Each driving wheel of a 40 g toy robot needs a tyre that grips smooth card and paper. There are two wheels, so 400,000 tyres a year.

- Rim: ABS, 9.2 mm across and 3.4 mm wide. A bead 0.3 mm high runs round its middle, 0.6 mm wide on top and 1.4 mm at its foot.
- The axle is 6.0 mm above the floor, which fixes the outside diameter at 12 mm.
- The wheel turns in a window 12.9 mm long and 4.3 mm wide.
- The tyre must not creep round the rim or walk off it when the robot swings about one wheel.
- Load: 0.13 N in normal running and up to 35 N when a child leans on the robot.
- Drive: up to 0.29 N at the tread with the motor stalled.
- Indoor use, with paper dust.

Grip on card matters most here, and natural rubber has it at low cost. The tyre is compression moulded and stripped off its core, which rubber allows in spite of the groove inside.

The bore copies the rim and its bead, but is 0.12 mm smaller in radius. Stretched on, the bore is about 2.7% larger than it was moulded, and that tension holds it against creep without cement. The groove over the bead keeps it from walking off sideways.

It is moulded 11.8 mm across and 3.4 mm wide, as wide as the rim. The stretch brings the outside to 12 mm, and the window then leaves 0.45 mm all round. Moulded at 12 mm, the tyre would grow to about 12.2 mm on the rim: the axle would rise by 0.1 mm, and the window would leave only 0.35 mm in front and behind. The outer edges are rounded by 0.4 mm so that they do not catch when the robot swivels. Thirty V-shaped grooves, about 0.25 mm deep, run across the tread and give paper dust somewhere to go.

The part in build123d (millimetres):

```python
"""Tyre."""

from build123d import *

TYRE_D = 12  # on the rim
MOULDED_D = 11.8  # the stretch brings it to TYRE_D
TYRE_W = 3.4
TYRE_T = 1.4
TYRE_STRETCH = 0.12
TREAD_GROOVES = 30


def turned(profile, radii=()):
    """A solid of revolution about Z from (r, z) corners; radii rounds corners by their index."""
    with BuildPart() as part:
        with BuildSketch(Plane.XZ) as section:
            Polygon(*profile, align=None)
            for index, radius in radii:
                fillet(section.vertices().sort_by_distance(profile[index])[0], radius)
        revolve(axis=Axis.Z)
    return part.part


def tyre_seat():
    """The rim with its middle bead, as (r, z)."""
    r, middle = TYRE_D / 2 - TYRE_T, TYRE_W / 2
    return [(r, 0), (r, middle - 0.7), (r + 0.3, middle - 0.3), (r + 0.3, middle + 0.3), (r, middle + 0.7), (r, TYRE_W)]


with BuildPart() as tyre:
    add(turned([*((r - TYRE_STRETCH, z) for r, z in tyre_seat()), (MOULDED_D / 2, TYRE_W), (MOULDED_D / 2, 0)], [(6, 0.4), (7, 0.4)]))
    with BuildSketch():
        with PolarLocations(MOULDED_D / 2, TREAD_GROOVES):
            Rectangle(0.35, 0.35, rotation=45)
    extrude(amount=TYRE_W, mode=Mode.SUBTRACT)

result = tyre.part
```
